- Guides and seats the poppet of a hydraulic relief valve, and parts pump oil from tank oil.
- Datum: the valve's seating shoulder on the block; minus is into the block.
- Housing: end face at −14, 17.5 mm bore to −11, then M17 × 1 thread. Assembled from the nose side to 15 Nm.
- Block: 15.88 mm bore from −24 to −33.3, pump oil beyond it; 26 mm tank chamber from −14.5 to −22.5.
- Poppet: 10.97 mm guide, 90° cone closing on a 5 mm seat at −22, 10 mm deflector just above it, 1.5 mm lift. Its flange comes down to −4.
- 207 bar at the nose, 40 l/min; the spring presses the cone on the seat with up to 420 N.
- Filtered mineral oil.
- Yearly need: 1,500.

The seat takes repeated blows and the guide slides, so both must be hard, while the thread should stay tough. 16MnCr5 is turned, then case-hardened inside only. Guide and seat are ground in one holding, so the cone meets the seat squarely.

An 11 mm guide bore gives the poppet 0.03 mm of play. Below it a 12.4 mm chamber gives the jet room, and four 4.5 mm holes lead to tank.

Pump pressure pushes the nose outward with 198 mm² × 20.7 = 4.1 kN. The weakest section is the chamber wall between the holes: 45 mm², 92 MPa. A 19.5 mm flange passes the force to the housing.

The inlet doubles as a 6 mm hexagon socket, so no spanner flats are needed. The nose groove, 13.1 mm across and 3.6 wide, holds a 1.78 mm O-ring at 22% squeeze and a back-up ring on its tank side. The top ends at −5, 1 mm short of the poppet's flange.

The model, in CadQuery:

```python
"""Seat sleeve."""

from math import cos, radians, sin, tan
import cadquery as cq

POINT = 140
STUD_END = -14
FINE = 1  # pitch of the sleeve's thread
SLEEVE_THREAD = 17
BREAK, ROOT_R = 0.3, 0.5  # edge chamfers and the pilot's root radius; radius at the nose's root and in the chamber
SOCKET_DEPTH, CHIP_ROOM = 5, 1.5  # hexagon sockets
SOCKET_PLAY, SOCKET_PILOT, SOCKET_SINK = 0.08, 0.2, 1.2  # flats, drill and countersink, over the key's size
SLEEVE_TOP, RELIEF_W, SLEEVE_FLANGE_D, SLEEVE_FLANGE_T = -5, 2, 19.5, 1.5
PILOT_D, PILOT_TO = 17.47, -11.5
NOSE_D, NOSE_END, SLEEVE_KEY = 15.8, -32, 6
GROOVE_D = 13.1
GROOVE_FROM = -28.6
GROOVE_TO = -25
GUIDE_BORE, GUIDE_EDGE, SEAT_D, SEAT_Z, SEAT_LAND = 11, 0.5, 5, -22, 0.05
CHAMBER_D, CHAMBER_TO, OUTLET_D, OUTLET_Z = 12.4, -16, 4.5, -19  # the jet's room and its four outlets


def point_length(d, point=POINT):
    return d / 2 / tan(radians(point / 2))


def turned(profile):
    """Revolves an outline of (diameter, z) or (diameter, z, fillet), closed along the z axis."""
    ends = [(0, profile[-1][1]), (0, profile[0][1])]
    outline = dict.fromkeys([(d / 2, z) for d, z, *_ in profile] + ends)
    part = cq.Workplane("XZ").polyline(list(outline)).close().revolve(360, (0, 0), (0, 1))
    for d, z, radius in (point for point in profile if len(point) == 3):
        part = (
            part.edges("%CIRCLE")
            .filter(lambda e: abs(e.radius() - d / 2) < 1e-4 and abs(e.Center().z - z) < 1e-4)
            .fillet(radius)
        )
    return part


def drilled(d, depth, sink=None):
    """Outline of a drilled hole, down from z = 0."""
    mouth = [(sink, 0), (d, (d - sink) / 2)] if sink else [(d, 0)]
    return mouth + [(d, -depth), (0, -depth - point_length(d))]


def socket(key):
    """Room for a hexagon key, down from z = 0."""
    corner_r = (key + SOCKET_PLAY) / 2 / cos(radians(30))
    corners = [(corner_r * cos(radians(a)), corner_r * sin(radians(a))) for a in range(0, 360, 60)]
    hexagon = cq.Workplane("XY").polyline(corners).close().extrude(-SOCKET_DEPTH)
    return turned(drilled(key + SOCKET_PILOT, SOCKET_DEPTH + CHIP_ROOM, key + SOCKET_SINK)).union(hexagon)


root, flange = SLEEVE_THREAD - 1.5 * FINE, STUD_END - SLEEVE_FLANGE_T
sleeve = turned([
    (NOSE_D - 2 * BREAK, NOSE_END), (NOSE_D, NOSE_END + BREAK), (NOSE_D, GROOVE_FROM),
    (GROOVE_D, GROOVE_FROM), (GROOVE_D, GROOVE_TO), (NOSE_D, GROOVE_TO), (NOSE_D, flange, ROOT_R),
    (SLEEVE_FLANGE_D, flange), (SLEEVE_FLANGE_D, STUD_END), (PILOT_D, STUD_END, BREAK),
    (PILOT_D, PILOT_TO - BREAK), (PILOT_D - 2 * BREAK, PILOT_TO), (root, PILOT_TO), (root, PILOT_TO + RELIEF_W),
    (SLEEVE_THREAD, PILOT_TO + RELIEF_W), (SLEEVE_THREAD, SLEEVE_TOP - 0.75 * FINE), (root, SLEEVE_TOP)])
sleeve = sleeve.cut(turned([
    (GUIDE_BORE + 2 * GUIDE_EDGE, SLEEVE_TOP), (GUIDE_BORE, SLEEVE_TOP - GUIDE_EDGE), (GUIDE_BORE, CHAMBER_TO),
    (CHAMBER_D, CHAMBER_TO, ROOT_R), (CHAMBER_D, SEAT_Z, ROOT_R), (SEAT_D + 2 * SEAT_LAND, SEAT_Z),
    (SEAT_D, SEAT_Z - SEAT_LAND), (SEAT_D, NOSE_END)]))
sleeve = sleeve.cut(socket(SLEEVE_KEY).rotate((0, 0, 0), (1, 0, 0), 180).translate((0, 0, NOSE_END)))
for plane in ("XZ", "YZ"):
    sleeve = sleeve.cut(
        cq.Workplane(plane, origin=(0, 0, OUTLET_Z)).circle(OUTLET_D / 2).extrude(NOSE_D, both=True)
    )

result = sleeve
```
